Needed, 100,000 a year: a hand-set swivel that holds a pool cleaner's steering roller at 4, 8, 12 or 16° to either side, in sandy chlorinated water, and takes up to 50 N from below when the machine is set down. On the swivel's axis, with heights from the floor, a bay's roof lies at 35 mm and a sleeve rises from it to 47 mm, its bore narrowing from 9.25 mm at 5° a side; the bay is 42 mm wide and reaches 35 mm behind the axis and 17.5 mm ahead. The roof has V notches 0.7 mm deep at each setting, 26 to 34 mm behind the axis, and stops beside the 16° positions, 3 mm thick, half-round at both ends and hanging to 31 mm, with their near faces 10 mm behind the axis and 6.5 to 16.5 mm to either side of it, and the roller, 28 mm across and 18 mm wide, turns on a 4 mm pin at height 15.5.

The setting must hold by itself yet move by hand, so the piece carries its own spring. Acetal copolymer is springy, slides on wet plastic and bears pool water, which attacks the homopolymer sooner; injection moulding forms fork, stem and spring in one.

A tail 6 mm wide and 2 mm thick runs back under the roof, with a pip 28 mm from the axis. Between clicks the pip drops 0.6 mm over a free length of 21 mm, a strain of 3 × 2 × 0.6 / (2 × 21²) = 0.4%, which the tail can repeat. At the ends of travel the tail's sides meet the stops. The plate over the roller is 25.6 mm wide and only 14 mm from front to back, which clears the stops by 0.3 mm. At 15 mm a rear corner would reach the opposite stop first, at about 15°, and would overlap it by 0.14 mm at 16°, more than the stem's 0.125 mm of side play can give.

The 9 mm stem has the sleeve's taper and a 13 mm shoulder under the roof, which takes the 50 N. It ends 1.15 mm above the sleeve. A washer screwed on there squeezes a 1.5 mm O-ring and takes up the play.

Two cheeks, about 19 mm apart, straddle the roller. Sliding pins in the mould form their eyes.

The model, in CadQuery:

```python
"""Fork. About its stem, at its height over the floor."""

from math import radians, tan
import cadquery as cq

BORE_DRAFT = 0.7
PILOT_D = 2.3
FORK_Z = 31
FORK_T = 3
FORK_L = 14  # at 15 a rear corner of the plate would reach a stop before the tail does
FORK_GAP = 19
FORK_ROOF = 35
STEM_D = 9
STEM_TAPER = 5
SLEEVE_Z = 47
GRIP_GAP = 1.15
TAIL_W = 6
TAIL_T = 2
TAIL_L = 31
PIP_R = 28
PIP_L = 2.4
PIP_PRESS = 0.04
NOTCH_DEPTH = 0.7
ROLLER_D = 28
ROLLER_PIN_D = 4
SEAT_PLAY = 0.1
ROLLER_LIFT = 1.5  # air under the roller while the machine stands level on its two wheels; it tips onto one of its two rollers at a time
ROLLER_Z, ROLLER_EYE_D = ROLLER_D / 2 + ROLLER_LIFT, ROLLER_PIN_D + SEAT_PLAY


def post(d, z0, z1, draft):
    """A round boss or cored hole, d across at z0."""
    height, way = abs(z1 - z0), cq.Vector(0, 0, 1 if z1 > z0 else -1)
    cone = cq.Solid.makeCone(d / 2, d / 2 - height * tan(radians(draft)), height, cq.Vector(0, 0, z0), way)
    return cq.Workplane(obj=cone)


def pilot(z0, z1):
    """A cored hole for a thread-forming screw, with its mouth at z0."""
    return post(PILOT_D + 0.1, z0, z1, BORE_DRAFT)


top, cheek, stem_top = FORK_Z + FORK_T, FORK_GAP / 2 + FORK_T / 2 + 0.1, SLEEVE_Z + GRIP_GAP

plate = (
    cq.Workplane("XY", origin=(0, 0, FORK_Z))
    .rect(FORK_GAP + 2 * FORK_T + 0.6, FORK_L)
    .extrude(FORK_T)
    .edges("|Z")
    .fillet(2.5)
)

tail = (
    cq.Workplane("XY", origin=(0, 0, FORK_Z))
    .polyline([(-TAIL_W / 2, 0), (-TAIL_W / 2, 6 - TAIL_L), (-0.6, -TAIL_L), (0.6, -TAIL_L), (TAIL_W / 2, 6 - TAIL_L), (TAIL_W / 2, 0)])
    .close()
    .extrude(TAIL_T)
)

apex = FORK_ROOF + NOTCH_DEPTH + PIP_PRESS
side = [(0.9, FORK_Z + TAIL_T), (0.9, apex - 0.9), (0.15, apex - 0.15)]
pip = (
    cq.Workplane("XZ", origin=(0, -PIP_R, 0))
    .polyline(side + [(-x, z) for x, z in side[::-1]])
    .close()
    .extrude(PIP_L / 2, both=True)
)

cheek_outline = cq.Sketch().rect(FORK_T + 0.3, FORK_L - 3.4).vertices().fillet(1)
arm = (
    cq.Workplane("XY", origin=(cheek, 0, FORK_Z))
    .placeSketch(cheek_outline)
    .extrude(ROLLER_Z - 4.5 - FORK_Z, taper=BORE_DRAFT)
)

roller_eye = (
    cq.Workplane("YZ")
    .center(0, ROLLER_Z)
    .circle(ROLLER_EYE_D / 2)
    .extrude(FORK_GAP, both=True)
)

fork = (
    plate
    .union(tail)
    .union(pip)
    .union(arm)
    .union(arm.mirror("YZ"))
    .union(post(STEM_D + 4, top, FORK_ROOF, 2))
    .union(post(STEM_D, FORK_ROOF, stem_top, STEM_TAPER))
    .cut(pilot(stem_top, FORK_ROOF + 1.5))
    .cut(post(5.4, FORK_Z, top + 0.3, 10))
    .cut(roller_eye)
)

result = fork
```
